- Job: the pressure body of a flat air cylinder, in which an oval piston slides.
- Datum: the front end face, on the bore's axis. X points to the port edge.
- Piston: needs a 29 × 20 mm bore with half-round ends, H9. Its seal stands 0.3 mm proud of the bore when free.
- Covers: 360.3 mm between their faces, 40 × 25 mm outline with R4 corners. Each plugs 5.5 mm into the bore with an O-ring that stands 0.35 mm proud. M5 screws at (15.5, 8) and (−15.5, −8) reach 14 mm in.
- Position switches: two, on the +X edge, in T-slots with a 5.2 mm mouth, 6.4 mm inside, 4.3 mm deep in all, with 1.2 mm lips. They must slide in past the covers.
- Pressure 0.7 MPa, proof 1.05 MPa; piston speed 500 mm/s.
- 4,000 a year; the whole cylinder may weigh 1.1 kg.

Bore, screw channels and switch slots all run the full length, so one extruded section gives them all. I choose 6063-T6, cold drawn over a plug for the H9 bore, then hard anodised and polished for the seal.

- The broad walls are 2.5 mm. As a simply supported strip 29 mm wide they see at most 106 MPa at proof pressure; the alloy yields at 170 MPa or more.
- The channels come out of the die at 4.2 mm, ready for tapping M5. The full thread is 15 mm deep, and 1.1 mm of metal remains between it and the bore behind the lead-in.
- The slots sit in a rail 4.4 mm high. That puts their floors at X = 20.1, just outside the covers' edge at 20, so a switch enters from either end while the port there is empty. A flow-control elbow in the port, 14.5 mm across its washer, blocks both slots: slide the switches in before it is fitted, or set down or prop any raised load, vent the air and unscrew it first.
- Each bore mouth opens by 0.6 mm a side at 30°. This takes in both the seal's 0.3 mm and the O-ring's 0.35 mm without cutting them.

The part in CadQuery (millimetres):

```python
"""Barrel."""

import math
import cadquery as cq

STROKE, OVERTRAVEL = 320, 0.3  # never short, and under 1.4 long when full pressure squeezes the bumpers
BODY_W, BODY_H, BODY_R = 40, 25, 4
BORE_W, BORE_H = 29, 20  # 494 mm2, the area of a round 25 mm bore
BORE_LEAD, BORE_LEAD_ANGLE = 0.6, 30  # lead-in for the seals
RAIL_OUT, RAIL_H, RAIL_R = 4.4, 20.5, 0.8  # the slots' floors stand clear of the covers, so switches slide in past them while the port is empty
SLOT_PITCH, SLOT_MOUTH = 10, 5.2
SLOT_W, SLOT_DEPTH, SLOT_LIP, SLOT_R = 6.4, 4.3, 1.2, 0.25  # T-slots for 8-series cylinder switches, inside
SCREW_X, SCREW_Y = 15.5, 8
SCREW_D = 5
SCREW_PITCH = 0.8
SCREW_CORE = 4.2
SCREW_THREAD = 15
SCREW_MOUTH = 0.1
SCREWS = [(SCREW_X, SCREW_Y), (-SCREW_X, -SCREW_Y)]
TAP_LEAD = 2.5
EDGE = 0.4  # broken edges
SPIGOT_L = 5.5
BUMPER_PAD = 4
PISTON_L = 21
STOP_AT = SPIGOT_L + BUMPER_PAD
TRAVEL = STROKE + OVERTRAVEL
BARREL_L = TRAVEL + PISTON_L + 2 * STOP_AT
SCREW_TAP = SCREW_THREAD + TAP_LEAD * SCREW_PITCH


def barrel_profile():
    """The extruded profile: bore, two screw channels and the switch rail."""
    body = cq.Workplane().rect(BODY_W, BODY_H).extrude(BARREL_L).edges("|Z").fillet(BODY_R)
    rail = (
        cq.Workplane()
        .center(face / 2, 0)
        .rect(face, RAIL_H)
        .extrude(BARREL_L)
        .edges("|Z")
        .fillet(RAIL_R)
    )
    body = (
        body.union(rail)
        .edges("|Z")
        .filter(lambda e: BODY_W / 2 - BODY_R + 0.01 < e.Center().x < BODY_W / 2 - 0.01)
        .fillet(RAIL_R)
    )

    slots = (
        cq.Workplane()
        .center(face - (SLOT_DEPTH + SLOT_LIP) / 2, 0)
        .pushPoints([(0, SLOT_PITCH / 2), (0, -SLOT_PITCH / 2)])
        .rect(SLOT_DEPTH - SLOT_LIP, SLOT_W)
        .extrude(BARREL_L)
        .edges("|Z")
        .fillet(2 * SLOT_R)
    )
    mouths = (
        cq.Workplane()
        .pushPoints([(face, SLOT_PITCH / 2), (face, -SLOT_PITCH / 2)])
        .rect(SLOT_DEPTH, SLOT_MOUTH)
        .extrude(BARREL_L)
    )
    body = (
        body.cut(slots)
        .cut(mouths)
        .edges("|Z")
        .filter(lambda e: e.Center().x > face - 0.01 and abs(e.Center().y) < (SLOT_PITCH + SLOT_W) / 2)
        .fillet(2 * SLOT_R)
    )

    channels = (
        cq.Workplane()
        .slot2D(BORE_W, BORE_H)
        .pushPoints(SCREWS)
        .circle(SCREW_CORE / 2)
        .extrude(BARREL_L)
    )
    return body.cut(channels)


face = BODY_W / 2 + RAIL_OUT
depth = BORE_LEAD / math.tan(math.radians(BORE_LEAD_ANGLE))

lead = (
    cq.Workplane()
    .slot2D(BORE_W + 2 * BORE_LEAD, BORE_H + 2 * BORE_LEAD)
    .extrude(depth, taper=BORE_LEAD_ANGLE)
)
threads = cq.Workplane().pushPoints(SCREWS).circle(SCREW_D / 2).extrude(SCREW_TAP)
thread_mouths = (
    cq.Workplane()
    .pushPoints(SCREWS)
    .circle(SCREW_D / 2 + SCREW_MOUTH)
    .extrude(SCREW_MOUTH, taper=45)
)
# The rail's free corner is broken
corner = cq.Workplane("XZ").moveTo(face, 0).polygon(4, 2 * EDGE).extrude(BODY_H / 2, both=True)

barrel = barrel_profile()
for tool in (lead, threads, thread_mouths, corner):
    barrel = barrel.cut(tool).cut(tool.mirror("XY", (0, 0, BARREL_L / 2)))

result = barrel
```
